- Clamps the removable web of a small crank onto its pin. It comes off when the connecting rod is serviced.
- Datum: the web's outer face, on the pin's centre.
- Pin: M8 × 1.25 thread, standing out 10 mm. The web's hole round it is an 8 mm square.
- The crankshaft runs parallel to the pin, 16 mm away, and is 10.6 mm thick beside the nut.
- As the crank turns, the nut passes a fixed bearing flange 14.5 mm in front of the datum.
- The pin's square carries the torque; the nut only keeps the web home, at up to 60 rpm. Threadlocker is allowed.
- It is in plain view, indoors.
- One piece.

The square hole's corners reach 5.7 mm from the centre. A standard M8 nut, 13 mm across flats, would overlap them by only 0.8 mm. I want a wider face, but the shaft's surface is 16 − 5.3 = 10.7 mm away, and a hexagon of 19 mm across flats has corners at 11.0. It would hit.

So the nut is round, 19 mm across. It covers the square's corners by over 3 mm and clears the shaft by 1.2 mm. It is 10 mm high, flush with the pin's end, and passes the bearing flange at 4.5 mm.

To turn it, eight notches 3 mm wide and 2 deep are milled into the rim for a hook spanner. They run only 5.5 mm down from the outer face, so the clamping face stays a full ring. Free-cutting steel turns and taps cleanly, and nothing is welded to it. It is blackened.

CAD program (FreeCAD, mm):

```python
"""Crank nut."""

import FreeCAD as App
import Part
from FreeCAD import Vector

PIN_THREAD = 8
NUT_D, NUT_H, NUT_NOTCHES, NOTCH_W, NOTCH_DEEP, NOTCH_L = 19, 10, 8, 3, 2, 5.5
LEAD_IN = 0.5


def turned(*corners):
    """A solid of revolution about Z through (radius, z) corners."""
    points = [Vector(r, 0, z) for r, z in corners]
    face = Part.Face(Part.makePolygon(points + points[:1]))
    return face.revolve(Vector(0, 0, 0), Vector(0, 0, 1), 360)


def sleeve_profile(outside, bore, length, lead=0.3):
    r, big = bore / 2, outside / 2
    return [(r, lead), (r, length - lead), (r + lead, length), (big - lead, length), (big, length - lead), (big, lead), (big - lead, 0), (r + lead, 0)]


def notch():
    """A round-ended notch on the +X side, open to the outside."""
    half = NOTCH_W / 2
    tip = NUT_D / 2 - NOTCH_DEEP
    outer = NUT_D / 2 + NOTCH_DEEP
    z = NUT_H - NOTCH_L
    start, end = Vector(tip + half, half, z), Vector(tip + half, -half, z)
    arc = Part.Arc(start, Vector(tip, 0, z), end).toShape()
    sides = Part.makePolygon([end, Vector(outer, -half, z), Vector(outer, half, z), start])
    return Part.Face(Part.Wire([arc] + sides.Edges)).extrude(Vector(0, 0, NOTCH_L))


CRANK_NUT = sleeve_profile(NUT_D, PIN_THREAD, NUT_H, LEAD_IN)

nut = turned(*CRANK_NUT)
cutter = notch()
for i in range(NUT_NOTCHES):  # for a hook spanner
    nut = nut.cut(cutter.rotated(Vector(0, 0, 0), Vector(0, 0, 1), i * 360 / NUT_NOTCHES))

result = nut
Part.show(result)
```
